Two panels of a robot hand's palm turn on each other by 15°, and this piece is their hinge axle.

Measure from the hinge's foot, along its axis. Seven interleaved knuckles follow at 10.9 mm pitch, 0.2 mm apart, with a 1.4 mm bore that is closed 1.8 mm above the foot. One panel has a pocket beside the axis, from 66.9 to 69.1 mm: 4.7 mm long, open at the back, and turned 12° that way. A circuit board later covers it, 1.5 mm behind the axis. From 66.9 mm up, the bore too is open at the back, through a slot 1.4 mm wide that runs out at the panel's top.

The axle goes in from the top, must not creep out in use, and must come out again for repair without damage to the panels. A push on a finger shears it with up to 35 N between two knuckles. Dry rooms; twenty a year.

A 1.2 mm wire of 304 stainless turns freely in the 1.4 mm bores and needs no protection from rust. Its section is 1.13 mm², so 35 N gives 31 MPa in shear, which is low for this steel.

It starts 2 mm above the foot, just clear of the bore's end. Its straight part runs to 66.6 mm, just over 1 mm into the seventh knuckle, so every knuckle is held. There it bends square, at a radius of 1.8 mm, into a hook at 68.4 mm that reaches 4.5 mm from the axis. The wire goes in with its hook toward the back, down the slot, and is then turned 78° into the pocket.

The hook does three jobs. It lies in the pocket and stops the wire from turning; the board shuts it in, so the wire cannot rise; and it is the handle that draws the wire out again. A 0.3 mm chamfer on the foot finds its way from one knuckle's bore to the next.

CAD program (CadQuery, mm):

```python
"""Hinge wire. Pointed at its foot; it is drawn out again by its hook."""

import cadquery as cq

LEAD_IN = 0.3
HINGE_WIRE = 1.2
WIRE_TIP = 2.0
HOOK_Z = 68.4
HOOK_R = 1.8
HOOK_L = 4.5

path = (
    cq.Workplane("XZ")
    .moveTo(0, WIRE_TIP)
    .lineTo(0, HOOK_Z - HOOK_R)
    .tangentArcPoint((HOOK_R, HOOK_Z), relative=False)
    .lineTo(HOOK_L, HOOK_Z)
)

wire = (
    cq.Workplane("XY", origin=(0, 0, WIRE_TIP))
    .circle(HINGE_WIRE / 2)
    .sweep(path)
    .faces("<Z")
    .edges()
    .chamfer(LEAD_IN)
)

result = wire
```
